The spine is the main beam of a self-driving tricycle's welded frame. It lies level and joins the front axle's post to the rear frame. Two a year. Positions are measured back from the middle of its front end.

- Front: welds to a flat post whose face leans back 10° at the top.
- Rear: at 760 mm it meets a 60 mm square tube that climbs at 32°.
- Upright steering tubes, 46 mm outside, pass through at 168 and 718 mm.
- Sleeves of 12 mm for actuator bolts pass through upright at 258 and 308 mm, and crosswise at 463 and 553 mm.
- Cabinet brackets weld to both sides.
- Static bending: 320 N m at 718 mm, with kerb shocks on top.
- Outdoors, in rain.

The steering tubes must pass right through the beam and still leave metal beside them, so I take a 60 × 60 × 3 mm box tube in 6061-T6. Its flat sides also suit the brackets.

The weak section is at 718 mm, where a 46.25 mm hole leaves 13.75 mm of each flange. With both side walls, and less the rounded corners, that gives 4.5 cm³, and 320 N m makes 71 MPa. Metal beside a weld yields near 110 MPa, so the static load is safe; the tube welded into the hole adds stiffness for shocks, which a load test must confirm.

The tube is sawn at 10° in front. At the rear it is mitred at 16°, half of the 32° turn, so both square tubes meet with equal sections. The holes are bored in a jig with 0.25 mm of play for the steering tubes and 0.1 mm for the sleeves, enough to slide them in before welding.

The beam is the lowest hollow of the frame, and rain that enters through the 3 mm breathers of the rear stays runs down into it. Without a drain it would stay there, so I put a 6 mm hole in the underside, 100 mm from the front, where the bending is small.

The part in OpenSCAD (millimetres):

```openscad
// Spine. x runs back from the middle of its front end, y points down and z lies across.

$fn = 96;

FRONT_R = 252.5;
WHEELBASE = 1470;
RAKE = 10;  // the front post leans back so far
LINK_T = 30;
PLAY_REAR = 8;  // between the front axle's links and the post behind them
NOSE_T = 36;
COLUMN_Y = 760;
CENTRE_Y = 210;
HEAD_D = 46;
SPINE = 60;
SPINE_WALL = 3;
SPINE_Z = 150;
RISE = 32;
BOX_CORNER = 1;  // inside radius of the box tubes
CRANK_Z = 280;
CHAINSTAY = 460;
ACTUATOR_BOLTS = [505, 595];
FRONT_BRAKE_BOLTS = [300, 350];
SLEEVE_D = 12;

NOSE_Y = LINK_T / 2 + PLAY_REAR;
NOSE_REAR = NOSE_Y + NOSE_T;
SPINE_Y = NOSE_REAR / cos(RAKE) - (FRONT_R - SPINE_Z) * tan(RAKE);
KNEE_Y = WHEELBASE - CHAINSTAY - (CRANK_Z - SPINE_Z) / tan(RISE);
LENGTH = KNEE_Y - SPINE_Y;

module rounded_square(side, r) {
    offset(r = r) square(side - 2 * r, center = true);
}

module box_tube(side, wall, x0, x1) {
    translate([x0, 0, 0])
        rotate([90, 0, 90])
            linear_extrude(x1 - x0)
                difference() {
                    rounded_square(side, BOX_CORNER + wall);
                    rounded_square(side - 2 * wall, BOX_CORNER);
                }
}

// the side view between the two mitres, wider than the tube
module sawn_length() {
    front = SPINE * tan(RAKE);
    rear = SPINE * tan(RISE / 2);
    linear_extrude(2 * SPINE, center = true)
        polygon([
            [front, -SPINE],
            [LENGTH - rear, -SPINE],
            [LENGTH + rear, SPINE],
            [-front, SPINE]
        ]);
}

module holes_across(d, spots) {
    for (y = spots)
        translate([y - SPINE_Y, 0, 0])
            cylinder(d = d, h = 2 * SPINE, center = true);
}

module holes_down(d, spots) {
    rotate([-90, 0, 0]) holes_across(d, spots);
}

module spine() {
    difference() {
        intersection() {
            box_tube(SPINE, SPINE_WALL, -SPINE, LENGTH + SPINE);
            sawn_length();
        }
        holes_down(HEAD_D + 0.25, [CENTRE_Y, COLUMN_Y]);
        holes_across(SLEEVE_D + 0.1, ACTUATOR_BOLTS);
        holes_down(SLEEVE_D + 0.1, FRONT_BRAKE_BOLTS);
        // drain, through the underside only
        translate([100, 0, 0])
            rotate([-90, 0, 0])
                cylinder(d = 6, h = SPINE);
    }
}

spine();
```
